Six crossed rollers, 3 mm in diameter and 2.9 mm long, run along this track in a small air slide, with their centres 0.4 mm in front of its face and up to about 450 N on one roller in a hard stop. The track is bonded into an aluminium slot 4.4 mm high and 4.4 mm deep behind the face, 35.9 mm long between the seats of its end screws. An M1.6 screw enters each end by 2.5 mm, 3.1 mm behind the face, and its wide head clamps on the body; set screws may press on the track's back, in a slot that is then 4.5 mm deep, and 2,400 tracks are needed a year.

The rollers need a hard surface, but the end screws need threads that will not crack. Case-hardening steel 16MnCr5 gives both: the V is hardened to 60 HRC and ground, while the end threads are masked and stay soft.

The 90 degree V is 3 / √2 − 0.4 = 1.72 mm deep, which puts the roller centres 0.4 mm in front of the face. A 1 mm round relief under its root gives the grinding wheel room. About 1.74 mm of each flank is left to carry a roller. A flare at both ends leads the rollers in.

The track is 4.4 mm thick, so the M1.6 thread clears the relief by about 0.5 mm and leaves as much behind it. Its height of 4.38 mm leaves 0.02 mm for the bonding compound. At 35.8 mm it is 0.1 mm shorter than its seat, so the screw heads pull down on the body.

CAD program (CadQuery, mm):

```python
"""Fixed track."""

import math
import cadquery as cq

M1_6 = (1.6, 0.35)
END_TAP_DEPTH = 3.2
LEAD_IN = 0.3
BODY_L = 38.1
ROW_Z = 5.3
ROLLER_D = 3
TRACK_H, TRACK_PLAY, TRACK_GAP = 4.4, 0.02, 0.8  # in H8 grooves; retaining compound fills the play
END_PLAY = 0.1  # by which the track is short of its seat, so that the end screws clamp on the body
RELIEF_D, RELIEF_BELOW, V_FLARE = 1, 0.1, 0.25  # grinding relief under the root of each V, and the lead-in at its ends
FIXED_TRACK_T = 4.4
END_SCREW_Z = 8.8
END_SEAT_DEPTH = 1.1
FIXED_FACE = ROW_Z + TRACK_GAP / 2
V_DEPTH = ROLLER_D / math.sqrt(2) - TRACK_GAP / 2
FIXED_TRACK_L = BODY_L - 2 * END_SEAT_DEPTH - END_PLAY


def tapped_hole(body, face, origin, thread, depth, csk):
    """A blind thread in the selected face, and its tap drill 1.5 pitches deeper."""
    body = body.faces(face).workplane(origin=origin).cskHole(thread[0], csk, 90, depth=depth)
    return body.faces(face).workplane(origin=origin).hole(tap_drill(thread), drill_depth(thread, depth))


def tap_drill(thread):
    return round((thread[0] - thread[1]) * 20) / 20


def drill_depth(thread, depth):
    return round(depth + 1.5 * thread[1] + 0.05, 1)


def plain_track(length, thickness):
    """The face lies at Z 0, with the 90 degree V, its relief and a lead-in at each end cut into it."""
    flare = V_DEPTH + V_FLARE
    track = (
        cq.Workplane("XY", origin=(0, 0, -thickness))
        .box(length, TRACK_H - TRACK_PLAY, thickness, centered=(False, True, False))
        .faces("<Z")
        .edges()
        .chamfer(LEAD_IN)
    )
    vee = cq.Workplane("YZ").polyline([(-V_DEPTH, 0), (0, -V_DEPTH), (V_DEPTH, 0)]).close().extrude(length)
    relief = (
        cq.Workplane("YZ")
        .center(0, RELIEF_D / 2 - V_DEPTH - RELIEF_BELOW)
        .circle(RELIEF_D / 2)
        .extrude(length)
    )
    track = track.cut(vee).cut(relief)
    for x in (0, length):
        cone = (
            cq.Workplane("YZ", origin=(x, 0, 0))
            .polyline([(0, -flare), (flare, 0), (0, 0)])
            .close()
            .revolve(360, (0, 0, 0), (0, 1, 0))
        )
        track = track.cut(cone)
    return track


track = plain_track(FIXED_TRACK_L, FIXED_TRACK_T)
for end in ("<X", ">X"):
    track = tapped_hole(track, end, (0, 0, FIXED_FACE - END_SCREW_Z), M1_6, END_TAP_DEPTH, M1_6[0] + 0.1)

result = track
```
